All cables enter a robot through one removable panel behind its base. From the panel's centre, seen from outside, in mm:

- Base: flat face 340 × 216, opening 260 × 168, gasket between. M6 threads at (±140, ±96), (0, ±96), (±140, 0).
- Power inlet at (−52, −58): opening 112 × 36, M4 screws at ±65, ±16 from its centre.
- Signal inlet at (74, −58): opening 65 × 36, M4 screws at ±41.5, ±16.
- Six M7 push buttons at y −12, x −110 to 40 every 30; neck 7 long, nut 1.8.
- Button guard: M4 screws at (−126, −12), (56, −12).
- Circuit boards behind, on pressed-in 4.2 standoffs: x −117, 13, 31, 117; y 17, 71.
- Pressed-in M6 studs: earth (100, −12), cable clamp (±102, −30).
- Plugs push with 200 N. Dust and splashes. 300 a year.

Nothing here needs a bend, so this is a single laser-cut plate of mild steel. The holes for threads, standoffs and studs are drilled afterwards. It is tumbled and painted, with the earth point masked to keep bare metal there.

Two neighbours bracket the thickness. The buttons' 7 mm necks, less a 1.8 mm nut, allow 5.2 mm at most. The inlets and guard screw straight into the plate, and M4 wants several full turns: 4.76 mm has room for 6.8 of them, where 3 mm would have room for about four. So it is 4.76 mm, which is also stiff enough for the plugs' push.

The outline is 300 × 212 mm with 8 mm corners. It overlaps the opening by 20 mm at the sides and 22 mm above and below, room for the gasket and eight 6.6 mm holes. The inlet openings have 2 mm corners. The buttons get 7.2 mm holes.

The model, in FreeCAD:

```python
"""Connector plate."""

import FreeCAD as App
import Part
from FreeCAD import Vector


def grid(xs, ys):
    return tuple((x, y) for x in xs for y in ys)


CLEAR = {3: 3.4, 4: 4.5, 5: 5.5, 6: 6.6, 8: 9, 10: 11, 12: 13.5, 16: 17.5}  # ISO 273
THICK_SHEET = 4.76
PANEL = (300, 212)
POWER_INLET, SIGNAL_INLET, INLET_HEIGHT = (-52, -58, 112), (74, -58, 65), 36  # x, y, length of the cut-outs for sizes 24B and 10B
BUTTON_SPOTS = grid(range(-110, 41, 30), (-12,))
EARTH_SPOT = (100, -12)
GUARD_SPOTS = grid((-126, 56), (-12,))
BRAKE_BOARD = (-52, 140, 64)
BATTERY_BOARD = (74, 96, 64)
BOARD_Y = 44
BASE_CLAMP_SPOTS = grid((-102, 102), (-30,))


def board_spots(board):
    _, length, width = board
    return grid((5 - length / 2, length / 2 - 5), (5 - width / 2, width / 2 - 5))


def inlet_spots(inlet):
    length = inlet[2]
    return grid((-length / 2 - 9, length / 2 + 9), (-16, 16))


PANEL_SPOTS = (*grid((10 - PANEL[0] / 2, 0, PANEL[0] / 2 - 10), (10 - PANEL[1] / 2, PANEL[1] / 2 - 10)), *grid((10 - PANEL[0] / 2, PANEL[0] / 2 - 10), (0,)))


def rounded_box(x, y, z, length, width, height, radius):
    """A box centred on (x, y) that stands on z, with its upright edges rounded."""
    box = Part.makeBox(length, width, height, Vector(x - length / 2, y - width / 2, z))
    upright = [e for e in box.Edges if e.BoundBox.ZLength > height / 2]
    return box.makeFillet(radius, upright)


def pierced(blank, *patterns):
    """A flat blank with holes (spots, diameter)."""
    holes = [Part.makeCylinder(d / 2, THICK_SHEET + 2, Vector(x, y, -1)) for spots, d in patterns for x, y in spots]
    return blank.cut(holes)


def shifted(spots, x, y):
    return tuple((u + x, v + y) for u, v in spots)


STANDOFF_SPOTS = tuple(spot for board in (BRAKE_BOARD, BATTERY_BOARD) for spot in shifted(board_spots(board), board[0], BOARD_Y))
INLET_SCREW_SPOTS = tuple(spot for inlet in (POWER_INLET, SIGNAL_INLET) for spot in shifted(inlet_spots(inlet), *inlet[:2]))
PANEL_HOLES = (
    (INLET_SCREW_SPOTS, 4),  # inlet screws, tap through
    (GUARD_SPOTS, 4),  # guard screws, tap through
    (STANDOFF_SPOTS, 4.2),  # standoffs
    ((EARTH_SPOT, *BASE_CLAMP_SPOTS), 6),  # studs
)


def connector_plate_blank():
    blank = rounded_box(0, 0, 0, *PANEL, THICK_SHEET, 8)
    for x, y, length in (POWER_INLET, SIGNAL_INLET):
        blank = blank.cut(rounded_box(x, y, -1, length, INLET_HEIGHT, THICK_SHEET + 2, 2))
    return pierced(blank, (PANEL_SPOTS, CLEAR[6]), (BUTTON_SPOTS, 7.2))


plate = pierced(connector_plate_blank(), *PANEL_HOLES)

result = plate
Part.show(result)
```
